At each end of a field-robot truss, a short lower chord joins an upright leg to the next truss section. Take the leg's axis as datum, X along the chord, Z up and Y toward the opposite chord. The leg is a 50 mm round tube of 6061-T6. At X = 235 the chord butts against another 50 mm tube, and a 43 mm spigot reaches 60 mm into it with about 1 mm of room, held by an M10 bolt at X = 210 that runs at 45° between Y and Z. Tubes of 20 mm are welded on at X = 40 and 150, and one of 50 mm at X = 55. The chord takes up to 3 kN of push or pull outdoors. Four are needed a year.

The neighbours ask for a tube of 50 mm outside with a bore near 44 mm, so I use stock 50 x 3 in 6061-T6, which welds to the rest of the truss. It is sawn, notched and drilled, then powder coated with its corner.

A full saddle between equal tubes would run out to thin points at the leg's axis. The chord is therefore cut square at X = 12 and notched to 25 mm radius, which leaves two blunt ears to weld.

The bolt hole is 10.2 mm, through both walls on the 45° line. Closer than a normal clearance hole, it limits the play that would let the truss settle. At 3 kN the bolt bears on the two 3 mm walls with 3,000 / (2 x 3 x 10) = 50 MPa. Its centre lies 25 mm from the end, 2.5 bolt diameters.

CAD program (build123d, mm):

```python
"""Lower corner chord right."""

from build123d import *

GRID = 240
CHORD_D, CHORD_WALL = 50, 3
CORNER_L = 355
HALF = GRID / 2
EAR = 12  # a notched chord ends this far from the axis of the tube that it meets
SPLICE_IN, SPLICE_HOLE = 25, 10.2  # closer than ISO 273: even this play lets the truss settle 8 at mid-span
PZ = (0, 0, 1)
NZ = (0, 0, -1)
UP = (Align.CENTER, Align.CENTER, Align.MIN)


def pegs(points, d, length, way=PZ, mode=Mode.ADD):
    """Round bosses that start at the points."""
    with Locations(*[Plane(p, z_dir=way) for p in points]):
        Cylinder(d / 2, length, align=UP, mode=mode)


def holes(points, d, depth, way=NZ):
    pegs(points, d, depth, way, Mode.SUBTRACT)


def tube_section(plane, d, wall):
    with BuildSketch(plane) as section:
        Circle(d / 2)
        Circle(d / 2 - wall, mode=Mode.SUBTRACT)
    return section.sketch


length = CORNER_L - HALF
hand = 1

out = Vector(0, hand, 1).normalized()
with BuildPart() as chord:
    extrude(tube_section(Plane.YZ.offset(EAR), CHORD_D, CHORD_WALL), length - EAR)
    Cylinder(CHORD_D / 2, 2 * CHORD_D, mode=Mode.SUBTRACT)
    holes([Vector(length - SPLICE_IN, 0, 0) + out * CHORD_D], SPLICE_HOLE, 2 * CHORD_D, -out)

result = chord.part
```
